Two upright plates carry a printer's screen beam out through slots in its lifting tower. Design one plate that serves left and right. Datum: the middle between its guide blocks, y forward, z up.
- Guide blocks on one face: centres at z ±73, each with M6 threads on a 35 square.
- The lift nut's bridge on the other face: M8 threads at y -36, 0 and 36, z 0.
- Cross plate ahead at y 110.95, 190 high, with M8 clearance holes at z ±25 and ±75.
- Sensor target: M6 screw at y -52, z 30.
- The tower's slot is 25 wide; room behind ends at y -95.
- End stops: a bought buffer with an M8 stud must seat at y 0, z 142; a fixed screw below meets the plate at z -115.
- Load: up to 402 N m, nose down.
- 120 a year.

The moment is easily carried. At the 190 mm high nose a 19 mm plate has 19 x 190²/6 = 114,000 mm³, so 402 N m gives under 4 MPa. Thickness comes from the edge threads instead: M8 in 19 mm leaves 5.5 of metal each side, and the plate still has 3 mm of air each side in the slot.

I mill it from 6061. The body is 116 deep and runs from -115 to 142, so its own edges meet both end stops. The nose steps down to the cross plate's 190, with 10 mm radii in the corners.

Four M8 holes, 23 deep, in the nose's edge pull the cross plate on. Blocks and bridge are screwed through plain holes, 6.6 and 9 mm. The holes in the faces all go right through, and the block and bridge patterns are symmetrical, so one plate fits either side.

The part in CadQuery (millimetres):

```python
"""Slider plate, drawn flat: from the brief's datum x runs backward and y up, and the thickness runs along z from one face."""

import cadquery as cq


def pair(size, centre=0):
    """Two values, size apart."""
    return centre - size / 2, centre + size / 2


def row(count, pitch, centre=0):
    return [centre + (k - (count - 1) / 2) * pitch for k in range(count)]


def grid(us, vs):
    return [(u, v) for u in us for v in vs]


PITCH = {3: 0.5, 4: 0.7, 5: 0.8, 6: 1, 8: 1.25, 10: 1.5, 12: 1.75, 16: 2}
CLEARANCE = {3: 3.4, 4: 4.5, 5: 5.5, 6: 6.6, 8: 9, 10: 11, 12: 13.5}
GUIDE = {
    15: dict(w=15, h=15, screw=4, hole=4.5, sink=5.3, block=(34, 61.4), top=28, holes=grid(pair(26), pair(26)), thread=5),
    20: dict(w=20, h=17.5, screw=5, hole=6, sink=8.5, block=(44, 77.5), top=30, holes=grid(pair(36), pair(32)), thread=6),
    25: dict(w=23, h=22, screw=6, hole=7, sink=9, block=(48, 84), top=40, holes=grid(pair(35), pair(35)), thread=8),
}
END_BUFFER_D = 30
OVERRUN = 4
TOWER_TOP = 1725
TOWER_Y = 1870
TOWER_CAP_T = 19
BEAM_Z = 1400
BEAM_H = 190
BEAM_Y = 1680
BEAM_D = 60
CROSS_PLATE_T = 19.05
LIFT_UP = 130
SLIDER_T, SLIDER_H, SLIDER_TAIL, SLIDER_SCREWS = 19, 230, 68, row(4, 50)
SLIDER_NOSE = BEAM_Y + BEAM_D + CROSS_PLATE_T - TOWER_Y
SLIDER_TOP = TOWER_TOP - TOWER_CAP_T - BEAM_Z - LIFT_UP - OVERRUN - END_BUFFER_D
LIFT_BLOCK_ZS = pair(146)
LIFT_BLOCK_SCREWS = [(v, z + u) for z in LIFT_BLOCK_ZS for u, v in GUIDE[25]["holes"]]
BRIDGE_SCREWS = row(3, 36)
LIFT_SENSOR_Y = 52
LIFT_DOG_UP = 30


def tap(spots, m, depth):
    """Blind tapped holes at the major diameter; under each the tap drill runs three pitches on."""
    pitch = PITCH[m]
    thread = spots.circle(m / 2).extrude(depth)
    drill = spots.circle(round(m - pitch + 0.01, 1) / 2).extrude(depth + 3 * pitch)
    return thread.union(drill)


step = -SLIDER_TAIL + 20
low, high = pair(BEAM_H)

part = (
    cq.Workplane("XY")
    .polyline([
        (SLIDER_NOSE, low),
        (step, low),
        (step, -SLIDER_H / 2),
        (SLIDER_TAIL, -SLIDER_H / 2),
        (SLIDER_TAIL, SLIDER_TOP),
        (step, SLIDER_TOP),
        (step, high),
        (SLIDER_NOSE, high),
    ])
    .close()
    .extrude(SLIDER_T)
    .edges("|Z").edges("<Y or >Y").fillet(4)
    .edges("|Z")
    .edges(cq.selectors.BoxSelector((step - 1, low - 1, 0), (step + 1, high + 1, SLIDER_T)))
    .fillet(10)
)

# Clearance holes
part = (
    part.pushPoints(LIFT_BLOCK_SCREWS + [(LIFT_SENSOR_Y, LIFT_DOG_UP)])
    .circle(CLEARANCE[6] / 2)
    .cutBlind(SLIDER_T)
    .pushPoints(grid(BRIDGE_SCREWS, [0]))
    .circle(CLEARANCE[8] / 2)
    .cutBlind(SLIDER_T)
)

# Tapped holes in the nose and the top edge
nose = cq.Workplane("YZ", origin=(SLIDER_NOSE, 0, SLIDER_T / 2)).pushPoints(grid(SLIDER_SCREWS, [0]))
top = cq.Workplane("XZ", origin=(0, SLIDER_TOP, SLIDER_T / 2)).pushPoints([(0, 0)])

result = part.cut(tap(nose, 8, 23)).cut(tap(top, 8, 13))
```
